All heights are from the gear's lower face, on the vertical slewing axis.

- Job: turn a robot's column through 220° when a rack pushes it.
- Rack: module 6, 20°, pitch line 108 mm from the axis, teeth from 7 to 47 mm high.
- Opposite the rack, a position sensor's pinion meshes between 20 and 36 mm.
- Column: 100 mm seat, with two opposite keys 28 mm wide that stand 6 mm proud from 8 to 88 mm.
- A shaft nut presses on the lower face. At 93 mm the gear must bear on a taper roller bearing's inner ring, 110 to 149 mm across.
- Room: 238 mm diameter.
- Rack force: 22 kN in work, 59 kN at the end stops.
- Greased, enclosed; 20 a year.

A pitch radius of 108 mm at module 6 gives 36 teeth and a tip diameter of 228 mm. Rack and sensor pinion work on opposite sides, and together they use the whole rim, so it is hobbed all round.

The teeth are 55 mm wide and overlap the rack at both edges. If one tooth takes the load at its tip, the root sees 22,000 / (40 × 6 × 0.377) = 243 MPa in work and 652 MPa at a stop. Plain carbon steel would yield there, and so would 42CrMo4 that is only quenched and tempered: at this thickness it yields at about 550 MPa. So I use 42CrMo4 with teeth induction-hardened on flanks and roots alike; hardened flanks alone would leave the root too soft for a stop.

The hub runs on to 93 mm, which gives the keys their full length and meets the bearing. At a stop each key carries 64 kN on 6 × 52 mm, or 205 MPa; a single key would see twice that. The last 4 mm of hub step down to 132 mm, so that only the inner ring is touched. The bore is ground after hardening.

CAD program (build123d, mm):

```python
"""Slew gear."""

import math
from build123d import *

MODULE = 6
GEAR_TEETH = 36
BACKLASH = 0.06
GEAR_R = MODULE * GEAR_TEETH / 2
GEAR_Z, GEAR_W, GEAR_BORE = 195, 55, 100
LOWER_ROLLER_Z = 288
Z = Vector(0, 0, 1)
SIDES = (-1, 1)
CUT = Mode.SUBTRACT


def edges_through(points, closed=True):
    """Lines through the points (u, v); a third number rounds that corner, or chamfers it if negative."""
    flat, runs = [Vector(p[0], p[1]) for p in points], []
    for k, p in enumerate(points):
        here, size = flat[k], p[2] if len(p) > 2 else 0
        if not size:
            runs.append((here, None, here))
            continue
        back, ahead = (flat[k - 1] - here).normalized(), (flat[(k + 1) % len(flat)] - here).normalized()
        half = math.radians(back.get_angle(ahead)) / 2
        cut = size / math.tan(half) if size > 0 else -size
        a, b = here + back * cut, here + ahead * cut
        runs.append((a, Edge.make_three_point_arc(a, here + (back + ahead).normalized() * (size / math.sin(half) - size), b) if size > 0 else Edge.make_line(a, b), b))
    edges = []
    for k, (_, corner, end) in enumerate(runs):
        edges += [corner] if corner else []
        start = runs[(k + 1) % len(runs)][0]
        if (closed or k < len(runs) - 1) and (start - end).length > 1e-6:
            edges.append(Edge.make_line(end, start))
    return edges


def outline(points, plane=Plane.XY):
    return plane * Face(Wire(edges_through(points)))


def oblong(u0, u1, v0, v1, r=0):
    return [(u0, v0, r), (u1, v0, r), (u1, v1, r), (u0, v1, r)]


def slab(points, plane, thickness, mode=Mode.ADD):
    extrude(outline(points, plane), amount=thickness, dir=plane.z_dir, mode=mode)


def block(x0, x1, y0, y1, z0, z1, r=0, mode=Mode.ADD):
    slab(oblong(*sorted((x0, x1)), *sorted((y0, y1)), r), Plane.XY.offset(min(z0, z1)), abs(z1 - z0), mode)


def turned(points, place=Location(), mode=Mode.ADD):
    """A profile (r, z) revolved about the z of place."""
    revolve(place * outline(points, Plane.XZ), axis=Axis.Z.located(place), mode=mode)


def tooth_half(teeth, module, r, backlash):
    """Half the angle of an involute tooth of 20 degrees at the radius r."""
    base = module * teeth / 2 * math.cos(math.radians(20))
    involute = lambda a: math.tan(a) - a
    return (math.pi / 2 - backlash / module) / teeth + involute(math.radians(20)) - involute(math.acos(min(base / r, 1)))


def spur_teeth(teeth, z, width, backlash=BACKLASH):
    """Cuts the gaps of a spur gear; a tooth lies on +X."""
    pitch_r = MODULE * teeth / 2
    root, tip = pitch_r - 1.25 * MODULE, pitch_r + MODULE + 1.5
    angle, nose = math.radians(20), 0.2 * MODULE
    corner = (math.pi / 4 - 1.25 * math.tan(angle)) * MODULE + backlash / 2 - nose * math.tan(math.pi / 4 - angle / 2)
    polar = lambda r, a: Vector(r * math.cos(a), r * math.sin(a), z)
    flank = lambda r, s: polar(r, s * (math.pi / teeth - tooth_half(teeth, MODULE, r, backlash)))

    def hobbed(k, s):
        """The root's fillet in four steps, as the hob's rounded corner leaves it."""
        centre = Vector(root + nose, (1.25 * MODULE - nose) / math.tan(angle) * (k / 4) ** 1.5)
        cut = centre + (centre - Vector(pitch_r, 0)).normalized() * nose
        return polar(cut.length, s * (math.atan2(cut.Y, cut.X) - (centre.Y - corner) / pitch_r))

    start = math.hypot(hobbed(4, 1).X, hobbed(4, 1).Y)
    edges = [Edge.make_line(hobbed(0, -1), hobbed(0, 1)), Edge.make_line(flank(tip, -1), flank(tip, 1))]
    for s in SIDES:
        edges += [Edge.make_spline([hobbed(k, s) for k in range(4)] + [flank(start, s)]), Edge.make_spline([flank(start + (tip - start) * (k / 5) ** 1.5, s) for k in range(6)])]
    gap = Face(Wire.combine(edges)[0])
    extrude([gap.rotate(Axis.Z, 360 * (k + 0.5) / teeth) for k in range(teeth)], amount=width, dir=Z, mode=CUT)


COLUMN_KEY, KEY_DEPTH, KEY_H = (28, GEAR_Z + 8, GEAR_Z + 88), 10, 16  # DIN 6885
KEY_TOP = GEAR_BORE / 2 + KEY_H - KEY_DEPTH + 0.4

tip, hub = GEAR_R + MODULE, LOWER_ROLLER_Z - GEAR_Z
with BuildPart() as p:
    turned([(GEAR_BORE / 2, 0, -1), (tip, 0), (tip, GEAR_W), (76, GEAR_W), (76, hub - 4, -1), (66, hub - 4), (66, hub, -1), (GEAR_BORE / 2, hub, -1)])
    spur_teeth(GEAR_TEETH, 0, GEAR_W)
    block(-KEY_TOP, KEY_TOP, -COLUMN_KEY[0] / 2, COLUMN_KEY[0] / 2, 0, hub, mode=CUT)

result = p.part
```
